Needed 200,000 times a year, this is the front half of a toy robot's left arm, which a child turns about the shoulder and which must stay on. From the middle of the body's shoulder face, with x outward and y up, the arm turns about x in a 7.2 mm seat that runs from x 0 to -3.3, its outer 1.3 mm widened to 8.6 mm for a 7 x 1 O-ring; behind the seat there is room 15 mm across. The rear half meets this one on the flat plane through the axis, with 1.9 mm pins, 3 mm long, at (6.8, 0.5), (12.6, -16) and (13.4, -31), and the hand can be pulled with 70 N, downward at x 13.5 or outward at y -31.2.

The shoulder ball is 19 mm thick, too much to mould solid without sinks, so the arm is two ABS shells with 1.3 mm walls. They are cemented along the seam, and 2 mm sockets take the rear half's pins.

Each shell carries half of the peg: 9 mm across, with an 11.4 mm head. Cemented, the peg is a full round of 71.6 mm³ section modulus. The downward pull gives 70 x (13.5 + 1.3)/71.6 = 14 MPa. The outward one gives 70 x 31.2/71.6 = 31 MPa, which ABS bears with its roughly 40 MPa, though not by much. A 7 mm peg, which would suit the 7.2 mm seat, has only 33.7 mm³: the outward pull would put 70 x 31.2/33.7 = 65 MPa on it, so it would break at about 40 x 33.7/31.2 = 43 N, and no rib behind it helps.

The thicker peg needs a wider seat. The body's designer is asked to open the seat to 9.2 mm and its widened part to 10.6 mm, for a 9 x 1 O-ring. The head then overlaps the seat by 1.1 mm, and it has room in the 15 mm behind. The designer of the rear half is asked for the same 9 mm peg and 11.4 mm head.

From the peg the load has to spread into the shell. The wall behind the peg is 2.6 mm thick, a 2.4 mm rib runs back from it to the middle of the ball, and a 1.6 mm bulkhead stiffens the arm where it turns down. The thumb, cuff and elbow ring all draw forward with the mould.

The model, in CadQuery:

```python
"""Left arm front."""

import math
import cadquery as cq

WALL = 1.3
DRAFT, POST_DRAFT = 1.5, 0.6  # degrees
GROOVE_W, GROOVE_DEPTH = 0.55, 0.35
PIN_D, PIN_L, PIN_LEAD = 2, 3, 0.3  # these pins only locate
SOCKET_POST_D, SOCKET_DEPTH = 3.8, 4
PEG_D = 9  # at 7 mm an outward pull of 43 N on the hand would break it
PEG_HEAD_D = 11.4
PEG_HEAD_T = 1.6
PEG_SEAT_L = 3.3
PEG_WALL = 2.6
END_PLAY = 0.1  # on each side
FACE_CONE = 2  # degrees by which turning faces fall away from their axis
BALL_AT, BALL_R = (6.8, 0.5), 9.6
RING_R, RING_BEAD = 8.9, 1.1
RING_X = RING_BEAD + 0.4
PAD_EDGE = ((15.1, 3), (13.4, -2.2), (1.7, -1.6))
PAD_EDGE_START, PAD_BEAD, PAD_BEAD_SUNK = 27, 1.1, 0.35  # degrees above the axis where it crosses the seam
UPPER_ARM = ((-20, 12.9, 5.1, 5.1, 5.1, 2), (-14, 12.2, 5.5, 5.5, 5.5, 2), (-10, 11.5, 6, 6, 6, 2), (-4, 10.3, 6.8, 7, 7, 2),
             (1, 10.3, 6.5, 6.5, 6.5, 2.6), (3.5, 10.3, 6.2, 4.9, 4.9, 3), (5, 10.3, 5.5, 2.8, 2.8, 2.8))
FOREARM = ((-43.5, 14.3, 4.7, 3.6, 3.6, 2), (-39, 13.6, 6.8, 6.8, 6.8, 2), (-35, 13.5, 7.4, 7.4, 7.4, 2), (-31, 13.5, 7, 7, 7, 2),
           (-25, 13.3, 5.9, 5.9, 5.9, 2), (-18, 12.8, 5, 5, 5, 2))
ELBOW_AT, ELBOW_R, ELBOW_BEAD = (12.9, -18.7), 5, 1
CUFF = ((3, -30.6), (8.5, -31.4), (11, -33), (14.3, -38.4), (17.3, -41), (18.2, -42.8), (24, -42.8), (24, -15), (3, -15))
CUFF_OVALS = ((-31.2, 7.3, 4.6, 0.9), (-32.5, 3.6, 3, 2))  # height, half length, half width, rise
FIST = ((-44.3, 12, 1.6, 1.5, 1.5, 2.4), (-43.3, 11.8, 3.9, 3.7, 3.7, 2.6), (-41.5, 11.5, 5.3, 4.9, 4.9, 2.8), (-39.3, 11.7, 5.6, 5.3, 5.3, 2.8),
        (-37, 12.9, 4.8, 5.3, 5.3, 2.8), (-33, 13, 4.8, 5.2, 5.2, 2.8), (-28, 13, 4.5, 4.6, 4.6, 2.4))
FINGERS = ((4, -38.4), (12, -38.4), (16.5, -41), (16.5, -47), (4, -47))
FINGER_W, FINGER_RISE = 2.6, 0.4
THUMB = ((8.8, -30), (8.7, -36.8), (8, -39.8), (11.2, -40.4), (11.9, -37), (11.9, -30))
THUMB_RISE, THUMB_JOINT = 1, -36.8
PEG_RIB, ARMPIT_RIB, ARMPIT_Y = 2.4, 1.6, -7.2  # a rib behind the peg, and a bulkhead where the arm turns down
ARM_PINS = (BALL_AT, (12.6, -16), (13.4, -31))
FAR = 60
GENTLE = 32  # an outline flows through a corner that turns by fewer degrees


def slope(degrees):
    return math.tan(math.radians(degrees))


def even(rows, count=16):
    """Rows at even steps, on curves that pass through the given ones without overshooting."""
    steps = [math.hypot(b[0] - a[0], max(abs(v - u) for u, v in zip(a[1:5], b[1:5]))) for a, b in zip(rows, rows[1:])]
    rates = [[(v - u) / h for u, v in zip(a, b)] for a, b, h in zip(rows, rows[1:], steps)]
    slopes = [rates[0], *([2 * p * q / (p + q) if p * q > 0 else 0 for p, q in zip(a, b)] for a, b in zip(rates, rates[1:])), rates[-1]]
    out = []
    for i in range(count):
        s, k = i * sum(steps) / (count - 1), 0
        while k < len(steps) - 1 and s > steps[k]:
            s, k = s - steps[k], k + 1
        t, h = s / steps[k], steps[k]
        out.append([(1 + 2 * t) * (1 - t) ** 2 * a + t * (1 - t) ** 2 * h * p + t * t * (3 - 2 * t) * b + t * t * (t - 1) * h * q
                    for a, b, p, q in zip(rows[k], rows[k + 1], slopes[k], slopes[k + 1])])
    return out


def grown(rows, rise):
    """Height, left, right, front, back and fullness of the surface that stands rise above the rows'."""
    rims = [(y, half - x, half + x, front, back, n) for y, x, half, front, back, n in even(rows)]
    out = []
    for k, rim in enumerate(rims):
        a, b = rims[max(k - 1, 0)], rims[min(k + 1, len(rims) - 1)]
        flares = [(b[i] - a[i]) / (b[0] - a[0]) for i in range(1, 5)]
        lift = -rise * math.sin(math.atan((flares[2] + flares[3]) / 2))
        left, right, front, back = (r + f * lift + rise * math.hypot(1, f) for r, f in zip(rim[1:5], flares))
        out.append((rim[0] + lift, -left, right, front, back, rim[5]))
    return out


def arch(y, x0, x1, depth, n):
    """Half a section, from x1 over depth to x0; it leans in from the seam by the draft."""
    middle, half, lean, step = (x0 + x1) / 2, (x1 - x0) / 2, slope(DRAFT) * abs(depth), math.pi / 12
    points = []
    for k in range(13):
        c, s = math.cos(k * step), math.sin(k * step) * (k < 12)
        r = (abs(c) ** n + s ** n) ** (-1 / n)
        points.append(cq.Vector(middle + (half - lean * r * s) * r * c, y, depth * r * s))
    ends = [cq.Vector(-lean, 0, way * depth) * step for way in (1, -1)]
    return cq.Edge.makeSpline(points, tangents=ends, parameters=list(range(13)), scale=False)


def half_body(rows, rise=0):
    """The front half of a sculpted body, lying on its seam."""
    arches = [cq.Wire.assembleEdges([arch(y, x0, x1, front, n)]) for y, x0, x1, front, _, n in grown(rows, rise)]
    skin = next(f for f in cq.Solid.makeLoft(arches).Faces() if f.geomType() == "BSPLINE")
    rims = sorted(skin.Edges(), key=lambda e: e.Center().z)
    chords = [cq.Edge.makeLine(e.startPoint(), e.endPoint()) for e in rims[2:]]
    loops = [*zip(rims[2:], chords), (rims[0], chords[0], rims[1], chords[1])]
    flats = [cq.Face.makeFromWires(cq.Wire.assembleEdges(list(loop))) for loop in loops]
    return cq.Workplane(obj=cq.Solid.makeSolid(cq.Shell.makeShell([skin, *flats])).fix())


def outline(points, corner, inset=0, height=0, lean=0):
    """A wire inside the points by inset. Its corners are rounded, as far as their sides have room.
    At a height, its sides have leaned in by so many degrees."""
    points = [cq.Vector(p) for p in points]
    if sum(a.cross(b).z for a, b in zip(points, points[1:] + points[:1])) < 0:
        points.reverse()
    corners = lambda ps: zip(ps[-1:] + ps[:-1], ps, ps[1:] + ps[:1])
    inward = lambda a, b: cq.Vector(0, 0, 1).cross(b - a).normalized()
    points = [p + (inward(a, p) + inward(p, b)) * (inset / (1 + inward(a, p).dot(inward(p, b)))) for a, p, b in corners(points)]
    up, shift = cq.Vector(0, 0, height), height * slope(lean)
    bends = []
    for a, p, b in corners(points):
        turn = math.degrees((p - a).getAngle(b - p))
        run = min(corner * slope(turn / 2) if turn > GENTLE else FAR, 0.45 * (p - a).Length, 0.45 * (b - p).Length)
        start = p + (a - p).normalized() * run + inward(a, p) * shift + up
        end = p + (b - p).normalized() * run + inward(p, b) * shift + up
        bends.append(cq.Edge.makeTangentArc(start, p - a, end))
    edges = []
    for a, b in zip(bends, bends[1:] + bends[:1]):
        edges += [a, cq.Edge.makeLine(a.endPoint(), b.startPoint())]
    return cq.Wire.assembleEdges(edges)


def slab(points, corner, inset=0, depth=FAR / 2, lean=0):
    """An outline raised along z; its sides lean in by so many degrees."""
    ends = [outline(points, corner, inset, z, lean) for z in (0, depth)]
    return cq.Workplane(obj=cq.Solid.makeLoft(ends, True))


def relief(body, cutter, edge=0):
    """The share of a body that lies in the cutter; edge rounds the rim of its skin."""
    part = body.intersect(cutter)
    if edge:
        skins = part.faces().filter(lambda f: f.normalAt().z > 0.05)
        part = skins.edges().filter(lambda e: e.Center().z > 0.01).fillet(edge)
    return part


def side_oval(y, half_length, half_width):
    """A cutter for an oval on a limb's outer side."""
    return cq.Workplane("YZ", origin=(ELBOW_AT[0] + 1, y, 0)).ellipse(half_length, half_width).extrude(FAR / 2)


def turned(points):
    """A profile on the XY plane, revolved about x by half a turn, above the seam."""
    return cq.Workplane("XY").polyline(points).close().revolve(180, (0, 0), (1, 0))


def upright(points):
    """A profile of radius and height, revolved about z."""
    return cq.Workplane("XZ").polyline(points).close().revolve(360, (0, 0), (0, 1))


def taper(d, z0, z1, lean=POST_DRAFT):
    """A post, d across at z0, that widens toward z1."""
    return upright([(0, z0), (d / 2, z0), (d / 2 + abs(z1 - z0) * slope(lean), z1), (0, z1)])


def rib(height, length, t):
    """A rib that stands on the seam and runs toward +x."""
    d = height * slope(POST_DRAFT)
    wedge = cq.Solid.makeWedge(length, height, t, -d, -d, length + d, t + d)
    return cq.Workplane(obj=wedge).rotate((0, 0, 0), (1, 0, 0), 90).translate((0, t / 2, 0))


def socket():
    """A pin's hole above the seam, with its lead-in."""
    r = PIN_D / 2
    return upright([(0, 0), (r + PIN_LEAD / 2, 0), (r, PIN_LEAD), (r, PIN_L - PIN_LEAD / 2), (r - 0.1, SOCKET_DEPTH), (0, SOCKET_DEPTH)])


def shoulder(inset=0):
    """The ball, and the drum whose face turns against the body."""
    x, r = END_PLAY + (PEG_WALL if inset else 0), RING_R - inset + 0.1
    ball_r, cut_x = BALL_R - inset, x + 0.8 - BALL_AT[0]
    ball = (
        cq.Workplane("XY", origin=(*BALL_AT, 0))
        .moveTo(cut_x, 0)
        .lineTo(cut_x, math.sqrt(ball_r ** 2 - cut_x ** 2))
        .threePointArc((0, ball_r), (ball_r, 0))
        .close()
        .revolve(180, (0, 0), (1, 0))
    )
    drum = turned([(x, 0), (BALL_AT[0], 0), (BALL_AT[0], r - 0.3), (x + (r - PEG_D / 2) * slope(FACE_CONE), r), (x, PEG_D / 2)])
    if not inset:
        drum = drum.union(cq.Workplane("XY").moveTo(RING_X, RING_R).circle(RING_BEAD).revolve(180, (0, 0), (1, 0)))
    return ball.union(drum)


def pad_edge():
    """The rolled edge of the shoulder pad: arcs on the ball, from the seam to the ring."""
    r, start = BALL_R - PAD_BEAD_SUNK, math.radians(PAD_EDGE_START)
    out, way = cq.Vector(math.cos(start), math.sin(start), 0), cq.Vector(0, 0, 1)
    at = cq.Vector(*BALL_AT, 0) + out * r
    section = cq.Workplane(cq.Plane(at, out * -1, way)).circle(PAD_BEAD)
    arcs = []
    for point in PAD_EDGE:
        arc = cq.Edge.makeTangentArc(at, way, cq.Vector(*point, math.sqrt(r * r - math.dist(point, BALL_AT) ** 2)))
        arcs.append(arc)
        at, way = arc.endPoint(), arc.tangentAt(1)
    return section.sweep(cq.Wire.assembleEdges(arcs), transition="transformed")


def fist():
    """The middle fingers stand proud of the outer ones; the thumb lies in front."""
    fingers = cq.Workplane("XY").polyline(FINGERS).close().extrude(FINGER_W)
    joint = cq.Workplane("XY", origin=(8, THUMB_JOINT, 0)).box(4.5, GROOVE_W, FAR / 2, centered=False)
    return (
        half_body(FIST)
        .union(relief(half_body(FIST, FINGER_RISE), fingers))
        .union(relief(half_body(FIST, THUMB_RISE), slab(THUMB, 1.2), 0.5))
        .cut(joint.cut(half_body(FIST, THUMB_RISE - GROOVE_DEPTH)))
    )


def forearm(inset=0):
    return relief(half_body(FOREARM, -inset), slab(CUFF, 0.8, inset, 12, DRAFT), 0 if inset else 0.3)


def arm_shell():
    """Half an arm that reaches toward +x. The front half has the thumb and the sockets."""
    room = (
        shoulder(WALL)
        .union(half_body(UPPER_ARM, -WALL))
        .union(forearm(WALL))
        .union(half_body(FIST, -WALL))
    )
    for x, y in ARM_PINS:
        room = room.cut(taper(SOCKET_POST_D, 0, BALL_R).translate((x, y, 0)))
    room = room.cut(rib(BALL_R, BALL_R, PEG_RIB).rotate((0, 0, 0), (0, 0, 1), 180).translate((*BALL_AT, 0)))
    room = room.cut(rib(BALL_R, 2 * BALL_R, ARMPIT_RIB).translate((0, ARMPIT_Y, 0)))

    part = shoulder().union(half_body(UPPER_ARM)).union(pad_edge()).union(forearm())
    for y, half_length, half_width, rise in CUFF_OVALS:
        part = part.union(relief(half_body(FOREARM, rise), side_oval(y, half_length, half_width), 0.5))
    elbow = cq.Workplane("XY", origin=(*ELBOW_AT, 0)).moveTo(ELBOW_R, 0).circle(ELBOW_BEAD).revolve(180, (0, 0), (0, -1))
    part = part.union(elbow).union(fist())

    neck, head = -PEG_SEAT_L - END_PLAY, -PEG_SEAT_L - END_PLAY - PEG_HEAD_T
    r = PEG_D / 2
    peg = turned([(WALL / 2, 0), (WALL / 2, r), (neck, r), (neck - 0.15, PEG_HEAD_D / 2), (head + 0.2, PEG_HEAD_D / 2), (head, PEG_D / 4), (head, 0)])
    part = part.union(peg).cut(room)
    for x, y in ARM_PINS:
        part = part.cut(socket().translate((x, y, 0)))
    return part


result = arm_shell()
```
